This part carries a rocking vacuum manipulator on a chamber's flat lid, which is drilled to suit, and seals round its 20 mm port with a 24 × 2 O-ring; x and y run from the port's axis, heights from the lid. It takes two hinge blocks on seats 5.2 mm up (31 × 12 mm at y −36 to −24, M3 threads at x ±10; 45 × 12 mm at y 62 to 74, M3 threads at x ±19, with 0.5 mm of float), a 44.5 mm bellows ring 6.2 mm up with four M3 threads on a 39 mm circle and a second such O-ring, a link at x −76, 6.2 mm up, two springs at x −58 and −49, y 30, and a connector box at x 29.5. The plate above dips to 9.2 mm at x −68, the hinges press down or pull up with up to 930 N, and 30 are made a year.

The plate must hold two hinge seats true to each other, seal twice, and stay under 9.2 mm. I mill it from stainless 304, which needs no coating where it faces the vacuum. It is 7.5 mm thick, plus 1.2 mm lands.

Only a 59 × 48 mm land round the port and a strip at the rear touch the lid, so the lid need not be flat everywhere. Both O-ring grooves are 1.5 mm deep, which squeezes the 2 mm cord by 25%.

The front hinge pocket is open at the edge, and its end wall places the block. The rear one is 46 × 13 mm, 0.5 mm clear all round. Its two screw holes at x ±19 are 4 mm, which gives the M3 screws the same 0.5 mm: the usual 3.4 mm would stop them after 0.2 mm, and miss the float by 0.3 mm. Their 6.8 mm counterbores leave the 5.7 mm button heads 0.55 mm all round. Both floors are cut in one set-up and leave 4 mm below them. The ring's screws come from below, outside the seal.

An arm reaches out to x −76 for the link. A 5 mm deep hollow between the lands saves about 45 g.

CAD program (build123d, mm):

```python
"""Base plate. The solid's z = 0 is its top, 8.7 above the lid; BASE_TOP and the names that end in _Z count from the hinge line, 10.2 above the lid."""

import math
from typing import NamedTuple
from build123d import *

LEFT = (-1, 0, 0)
RIGHT = (1, 0, 0)
FORTH = (0, -1, 0)
DOWN = (0, 0, -1)
UP = (0, 0, 1)
SIDES = (-1, 1)
PITCH = {2: 0.4, 2.5: 0.45, 3: 0.5, 4: 0.7}
CLEARANCE = {2: 2.4, 2.5: 2.9, 3: 3.4, 4: 4.5}  # ISO 273 medium
COUNTERBORE = {2: 4.4, 2.5: 5, 3: 6, 4: 7.6}
DOWEL_D = 3
DOWEL_HOLE = 6
TIGHT = -0.02
DOWEL_TIGHT = DOWEL_D + TIGHT
SLOT_PLAY = 0.5  # for slotted dowel holes, of which this plate has none
LEAD_IN = 0.3
R_SMALL = 2.2
R_LARGE = 5.5
FRONT_Y, REAR_Y, CORNER = -36, 74, 3.5
BASE_TOP, BASE_T = -1.5, 7.5
BASE_RIGHT, BASE_NOSE_X = 29.5, -23
BASE_REAR = 83  # room for the rear bolts behind the tilting plate
LAND_H, LAND_Y = 1.2, 24  # only the seal's land and a foot under the rear bolts touch the chamber; the connector box stays this far off it
HOLLOW_HALF, HOLLOW_Y, HOLLOW_DEPTH = 20, (28, 57), 5  # lightens the base between the two
ARM_X, ARM_Y0, ARM_Y1 = -76, -10, 16
PLATE_HALF = 36
PORT_D, FRONT_BOLT, REAR_BOLT = 20, (18.5, -18.5), (22.5, 78.5)  # chamber face: four M4, two dowels and an O-ring, for a flat wall with a 20 mm port
CHAMBER_DOWEL_X = 26
SEAL_STRETCH = 0.4
RECESS_DEPTH = 2.5  # pilot of the lower ring
BASE_SEAL_D = 24
BASE_GROOVE_W = 2.7
BASE_GROOVE_DEPTH = 1.5
FLEX_W = 31
FLEX_H = 10
FLEX_DEPTH = 12
FLEX_PLAY = 0.1
FLEX_SCREW_X, FLEX_GRIP, FLEX_COUNTERBORE = 10, (2.3, 1.6), 6.8
REAR_FLEX_W = 45
REAR_SCREW_X = 19
REAR_FLOAT = 0.5  # play all round it in the base
COLUMN_REAR = 30
LEAF_SCREW_Z = (-4, 13.7)
LEAF_SCREW_Y = 5
LEAF_DOWEL_D = 2
SWING_SPRING_X = (-58, -49)
SWING_SPRING_Z = -5
ANCHOR_IN = 6.5
END_RING_D = 44.5
END_SCREW_R = 19.5
BOX_SCREW_Y = (-12, 8)
BOX_DOWEL_Y = (-22, 52)
BOX_SCREW_Z = -5
BASE_AT = (0, 0, BASE_TOP)
BASE_H = BASE_T + LAND_H
CHAMBER_Z = BASE_TOP - BASE_H


class Holes(NamedTuple):
    """A pattern of like holes: their mouths, the way they are drilled, and their sizes."""
    name: str
    mouths: list
    way: tuple
    d: float
    depth: float
    through: bool = False
    thread: float = 0
    thread_depth: float = 0
    reamed: bool = False
    bore_d: float = 0
    bore_depth: float = 0
    sink_d: float = 0
    slotted: bool = False  # the second hole of a pair is lengthened toward the first


def local(origin, *points):
    return [tuple(round(v - o, 3) for v, o in zip(point, origin)) for point in points]


def table(origin, *patterns):
    """The hole table of a piece, moved to its own origin."""
    return {h.name: h._replace(mouths=local(origin, *h.mouths)) for h in patterns}


def tapped(name, mouths, way, m, depth, through=False):
    core_depth = depth if through else round(depth + 1.5 * PITCH[m] + 0.1, 1)
    return Holes(name, mouths, way, m - PITCH[m], core_depth, through, m, depth)


def counterbored(name, mouths, way, m, depth, bore_depth):
    return Holes(name, mouths, way, CLEARANCE[m], depth, True, bore_d=COUNTERBORE[m], bore_depth=bore_depth)


def reamed(name, mouths, way, d, depth, through=False):
    return Holes(name, mouths, way, d, depth, through, reamed=True)


def on_circle(r, angles, z):
    return [(r * math.cos(math.radians(a)), r * math.sin(math.radians(a)), z) for a in angles]


def facing(point, way):
    """The place at a point whose -z runs the given way."""
    return Plane(origin=point, z_dir=-Vector(way)).location


def drill(holes):
    """Cuts a hole table into the part that is being built."""
    top = (Align.CENTER, Align.CENTER, Align.MAX)
    for h in holes.values():
        with Locations(*[facing(mouth, h.way) for mouth in h.mouths]):
            for d, depth in ((h.d, h.depth), (h.thread, h.thread_depth), (h.bore_d, h.bore_depth)):
                if d:
                    Cylinder(d / 2, depth, align=top, mode=Mode.SUBTRACT)
            if h.sink_d:
                Cone(h.d / 2, h.sink_d / 2, (h.sink_d - h.d) / 2, align=top, mode=Mode.SUBTRACT)
        if h.slotted:
            first, second = map(Vector, h.mouths)
            with BuildSketch(Plane(origin=second, x_dir=second - first, z_dir=h.way)) as slot:
                SlotCenterToCenter(2 * SLOT_PLAY, h.d)
            extrude(slot.sketch, amount=h.depth, mode=Mode.SUBTRACT)


def outline(*corners, origin=(0, 0), mode=Mode.ADD):
    """Adds a polygon to the open sketch; a corner (u, v, r) is rounded."""
    spots = [Vector(c[0] - origin[0], c[1] - origin[1]) for c in corners]
    face = Face(Wire.make_polygon(spots))
    for corner, spot in zip(corners, spots):
        if len(corner) == 3:
            face = face.fillet_2d(corner[2], [face.vertices().sort_by_distance(spot)[0]])
    add(face, mode=mode)


def both_sides(*corners):
    """The corners of a right half, followed by those of the left half."""
    return [*corners, *[(-c[0], *c[1:]) for c in reversed(corners)]]


def disc(d, z0, z1, mode=Mode.ADD):
    with Locations((0, 0, (z0 + z1) / 2)):
        Cylinder(d / 2, abs(z1 - z0), mode=mode)


def lead_in(d, z, way=-1, size=LEAD_IN):
    """The chamfer at the mouth of a bore that runs from z the given way."""
    with Locations(facing((0, 0, z), (0, 0, way))):
        Cone(d / 2, d / 2 + size, size, align=(Align.CENTER, Align.CENTER, Align.MAX), mode=Mode.SUBTRACT)


FRONT_FLEX_SCREWS = [(s * FLEX_SCREW_X, FRONT_Y + FLEX_DEPTH / 2) for s in SIDES]
REAR_FLEX_SCREWS = [(s * REAR_SCREW_X, REAR_Y - FLEX_DEPTH / 2) for s in SIDES]
SQUARE_ANGLES = (0, 90, 180, 270)


def flexure_pocket(width, mouth, end):
    """Open at the plate's edge; the flexure is pushed against its end."""
    half = (width + FLEX_PLAY) / 2
    outline(*both_sides((half, mouth), (half, end, R_SMALL)))


def flexure_screws(name, places, face, way, seat, grip):
    """Plain clearance holes under flat-bearing heads, so that tightening pulls a flexure nowhere."""
    depth = abs(seat - face)
    return counterbored(name, [(x, y, face) for x, y in places], way, 3, depth, round(depth - grip, 2))._replace(bore_d=FLEX_COUNTERBORE)


RECESS_D = END_RING_D + 0.1
CHAMBER_GROOVE_D = BASE_SEAL_D + SEAL_STRETCH
BASE_HOLES = table(
    BASE_AT,
    Holes("chamber bolts", [(s * x, y, BASE_TOP) for x, y in (FRONT_BOLT, REAR_BOLT) for s in SIDES], DOWN, CLEARANCE[4], BASE_H, True),
    reamed("chamber dowels", [(s * CHAMBER_DOWEL_X, 0, CHAMBER_Z) for s in SIDES], UP, DOWEL_TIGHT, BASE_H, True),
    counterbored("ring screws", on_circle(END_SCREW_R, SQUARE_ANGLES, CHAMBER_Z), UP, 3, BASE_H - RECESS_DEPTH, 3.2 + LAND_H),
    flexure_screws("front flexure screws", FRONT_FLEX_SCREWS, BASE_TOP - BASE_T, UP, -FLEX_H / 2, FLEX_GRIP[0]),
    flexure_screws("rear flexure screws", REAR_FLEX_SCREWS, BASE_TOP - BASE_T, UP, -FLEX_H / 2, FLEX_GRIP[0])._replace(d=3 + 2 * REAR_FLOAT),  # the M3 screws float with their flexure
    tapped("leaf screws", [(ARM_X, s * LEAF_SCREW_Y, LEAF_SCREW_Z[0]) for s in SIDES], RIGHT, 2.5, 5),
    reamed("leaf dowel", [(ARM_X, 0, LEAF_SCREW_Z[0])], RIGHT, LEAF_DOWEL_D + TIGHT, DOWEL_HOLE),
    tapped("box screws", [(BASE_RIGHT, y, BOX_SCREW_Z) for y in BOX_SCREW_Y], LEFT, 3, 4.5),
    reamed("box dowels", [(BASE_RIGHT, y, BOX_SCREW_Z) for y in BOX_DOWEL_Y], LEFT, DOWEL_TIGHT, DOWEL_HOLE),
    Holes("anchors", [(x, COLUMN_REAR, SWING_SPRING_Z) for x in SWING_SPRING_X], FORTH, DOWEL_D, ANCHOR_IN),
)

with BuildPart() as base:
    with BuildSketch():
        outline((BASE_NOSE_X, FRONT_Y), (BASE_RIGHT - CORNER, FRONT_Y), (BASE_RIGHT, FRONT_Y + CORNER), (BASE_RIGHT, BASE_REAR - CORNER),
                (BASE_RIGHT - CORNER, BASE_REAR), (CORNER - BASE_RIGHT, BASE_REAR), (-PLATE_HALF, BASE_REAR - PLATE_HALF + BASE_RIGHT - CORNER), (-PLATE_HALF, COLUMN_REAR, R_LARGE),
                (ARM_X + COLUMN_REAR - ARM_Y1, COLUMN_REAR), (ARM_X, ARM_Y1), (ARM_X, ARM_Y0))
    extrude(amount=-BASE_T)
    with BuildSketch(Plane.XY.offset(-BASE_T)):
        Rectangle(2 * BASE_RIGHT, 2 * LAND_Y)
        outline(*both_sides((BASE_RIGHT, REAR_Y), (BASE_RIGHT, BASE_REAR - CORNER), (BASE_RIGHT - CORNER, BASE_REAR)))
    extrude(amount=-LAND_H)
    with BuildSketch(Plane.XY.offset(-BASE_T)):
        outline(*both_sides(*[(HOLLOW_HALF, y, R_LARGE) for y in HOLLOW_Y]))
    extrude(amount=HOLLOW_DEPTH, mode=Mode.SUBTRACT)
    with BuildSketch():
        flexure_pocket(FLEX_W, FRONT_Y, FRONT_Y + FLEX_DEPTH)
        with Locations((0, REAR_Y - FLEX_DEPTH / 2)):
            RectangleRounded(REAR_FLEX_W + 2 * REAR_FLOAT, FLEX_DEPTH + 2 * REAR_FLOAT, R_SMALL)
    extrude(amount=-FLEX_H / 2 - BASE_TOP, mode=Mode.SUBTRACT)
    disc(RECESS_D, 0, -RECESS_DEPTH, Mode.SUBTRACT)
    lead_in(RECESS_D, 0)
    for d, z, way in ((BASE_SEAL_D, -RECESS_DEPTH, -1), (CHAMBER_GROOVE_D, -BASE_H, 1)):
        with BuildSketch(Plane.XY.offset(z)):
            Circle(d / 2 + BASE_GROOVE_W)
            Circle(d / 2, mode=Mode.SUBTRACT)
        extrude(amount=way * BASE_GROOVE_DEPTH, mode=Mode.SUBTRACT)
    disc(PORT_D, 0, -BASE_H, Mode.SUBTRACT)
    drill(BASE_HOLES)

result = base.part
```
